Design the upper skin of a drone's left outer wing panel, 60 a year. The panel is 1,193 mm long with a NACA 4414 section; its chord falls from 370 to 236 mm, and its leading edge sweeps back 94 mm. Ribs and stringers below divide its flatter parts into unsupported strips about 50 mm wide, and the skin meets a lower one at the leading and trailing edges. An aileron 870 mm long is centred 640 mm from the root, hinged 66 mm ahead of the trailing edge, with a nose of 10.5 mm radius. A bolt with an 8.5 mm head is reached from above; its axis crosses the skin 14.2 mm from the root and 163 mm behind the leading edge. It stands upright in the aircraft, where the wing is set 3.5° nose up and this panel droops by 1.2° toward its tip. Air load reaches 1.2 kPa, the sun warms the skin by 30 K, and the airframe must be cheap.

Cheapness at 60 a year points to one sheet formed over a simple mould, without lay-up or cure. I take polycarbonate, which is tough and forms well, at 1.0 mm. Under 1.2 kPa a 50 mm strip held at its edges bows by only 0.09 mm. Heat is the harder case: 30 K makes the sheet want to grow by 0.2%, which is close to where such a strip buckles, so a test in the sun is due.

The skin is an open shell, so it comes off its mould freely. It is trimmed where it meets the lower skin, less half of a 0.17 mm glue line.

The aileron's opening is 874 mm long, 2 mm more at each end than the aileron. Its front edge lies 7.5 mm ahead of the hinge line and so covers the first 3 mm of the round nose, which keeps the gap small. A 10 mm hole passes the bolt's head.

The model, in build123d:

```python
"""Left upper skin."""

import math
from build123d import *

RIM_BOND = 0.17
WING_FOIL = (0.14, 0.04)  # thickness and camber: NACA 4414
SKIN = 1.0
TRAILING_EDGE = 2.2
WING_LE, INCIDENCE = (0, 10, 461), 3.5
ROOT_CHORD, TIP_CHORD, HALF_SPAN, BREAK = 370, 236, 2000, 807
PANEL_SPAN, SWEEP, DROOP = HALF_SPAN - BREAK, 94, 1.2  # set-back of the tip's leading edge; degrees down
JOINER_AT = (176, 468)
JOINER_BOLT_X = 15
AILERON_X, AILERON = 640, (870, 66, 10.5)  # length, chord behind the hinge, nose radius
AILERON_RISE = 7.1  # hinge line above the chord plane
X, Y, Z = Vector(1, 0, 0), Vector(0, 1, 0), Vector(0, 0, 1)


def aim(origin, z_dir, x_dir=None):
    return Plane(origin, x_dir=x_dir, z_dir=z_dir).location


def point(place, *xyz):
    return (place * Pos(*xyz)).position


def steps(first, last, count):
    return [first + (last - first) * k / count for k in range(count + 1)]


def block(x, y, z):
    """A box from its three ranges."""
    return Solid.make_box(x[1] - x[0], y[1] - y[0], z[1] - z[0], Plane((x[0], y[0], z[0])))


def rod(diameter, start, end):
    way = Vector(end) - Vector(start)
    return Solid.make_cylinder(diameter / 2, way.length, Plane(start, z_dir=way))


def cut(solid, *cutters):
    with BuildPart() as part:
        add(solid)
        for cutter in cutters:
            add(cutter, mode=Mode.SUBTRACT)
    return part.part


def foil_z(foil, chord, y, side, inset=0.0):
    """Height of the upper (1) or lower (-1) surface, or of the camber line (0), at y behind the leading edge."""
    if inset:
        return foil_z(foil, chord, y, side) - side * inset * math.hypot(1, foil_z(foil, chord, y + 0.5, side) - foil_z(foil, chord, y - 0.5, side))
    s, (thick, camber) = y / chord, foil
    half = 5 * thick * (0.2969 * math.sqrt(s) - 0.126 * s - 0.3516 * s**2 + 0.2843 * s**3 - 0.1036 * s**4)  # NACA four-digit series
    bow = camber / 0.16 * (0.8 * s - s * s) if s < 0.4 else camber / 0.36 * (0.2 + 0.8 * s - s * s)
    return chord * (bow + side * half) + side * s * min(TRAILING_EDGE / 2, chord / 150)


def foil_edge(foil, chord, side, inset=0.0, last=None):
    """One surface in XY, from the leading edge to last, an inset inside the skin."""
    points = [Vector(inset, 0)]
    for q in steps(0, 1, 24)[1:]:
        y = q * q * (last or chord)
        along = Vector(2e-3, foil_z(foil, chord, y + 1e-3, side) - foil_z(foil, chord, y - 1e-3, side)).normalized()
        points.append(Vector(y, foil_z(foil, chord, y, side)) + Vector(along.Y, -along.X) * side * inset)
    points[-1] = points[-1] if last else Vector(chord, foil_z(foil, chord, chord, side, inset))
    return Edge.make_spline(points, parameters=list(range(25)))


def rib_place(x, y=0.0):
    return aim((x, y, 0), X, Y)


def panel_chord(x):
    """Leading edge and chord of the outer panel at x from its root."""
    return SWEEP * x / PANEL_SPAN, ROOT_CHORD + (TIP_CHORD - ROOT_CHORD) * x / PANEL_SPAN


def panel_z(x, y, side, inset=0.0):
    lead, chord = panel_chord(x)
    return foil_z(WING_FOIL, chord, y - lead, side, inset)


PANEL_ENDS = [(x, *panel_chord(x)) for x in (0, PANEL_SPAN)]


def foil_skin(foil, ends, side):
    """The upper or lower skin between two sections (x, leading edge, chord)."""
    wires = []
    for x, y, chord in (ends[0], [(a + b) / 2 for a, b in zip(*ends)], ends[1]):
        outer, inner = foil_edge(foil, chord, side), foil_edge(foil, chord, side, SKIN)
        wires.append(Wire([outer, Edge.make_line(outer @ 1, inner @ 1), inner, Edge.make_line(inner @ 0, outer @ 0)]).moved(rib_place(x, y)))
    skin = Solid.extrude(Face(wires[0]), X * (ends[1][0] - ends[0][0])) if ends[0][1:] == ends[1][1:] else Solid.make_loft(wires)
    return skin & block((-HALF_SPAN, HALF_SPAN), (-1, ROOT_CHORD + 1), sorted((side * RIM_BOND / 2, side * 100)))


WING = Pos(*WING_LE) * Rot(-INCIDENCE, 0, 0)
PANEL = WING * Pos(BREAK, 0, 0) * Rot(0, DROOP, 0)


def on_wing(x, y, side, wing=WING):
    """Where the aircraft's upright through x, y meets the upper or lower skin. x and y are the aircraft's; with wing=PANEL the place is given from the panel's root leading edge."""
    z = WING_LE[2]
    for _ in range(4):
        p = point(wing.inverse(), x, y, z)
        z += panel_z(p.X * (wing is PANEL), p.Y, side) - p.Z
    return wing.inverse() * Pos(x, y, z) * Rot(90 - 90 * side, 0, 0)


AILERON_HINGE = Pos(AILERON_X, sum(panel_chord(AILERON_X)) - AILERON[1], AILERON_RISE) * Rot(0, 0, math.degrees(math.atan2(SWEEP + TIP_CHORD - ROOT_CHORD, PANEL_SPAN)))
HINGE_SPAR_T = 6


def shroud(surface):
    """How far ahead of a surface's hinge line the skins end, and the hinge spar's middle."""
    return surface[2] - 3, surface[2] + 1.5 + HINGE_SPAR_T / 2


AILERON_CUT = (AILERON[0] / 2 + 2, -shroud(AILERON)[0], 3)  # half length, front edge, corner radius


def aileron_cut():
    half, front, radius = AILERON_CUT
    box = block((-half, half), (front, 150), (-60, 60))
    return box.fillet(radius, box.edges().filter_by(Axis.Z)).moved(AILERON_HINGE)


def panel_upper_holes():
    return [(10, on_wing(BREAK + JOINER_BOLT_X, JOINER_AT[0], 1, PANEL))]


solid = cut(foil_skin(WING_FOIL, PANEL_ENDS, 1), aileron_cut())
holes = panel_upper_holes()

result = cut(solid, [rod(d, Z * 5, Z * -7).moved(p * Rot(0, 0, 45)) for d, p in holes])
```
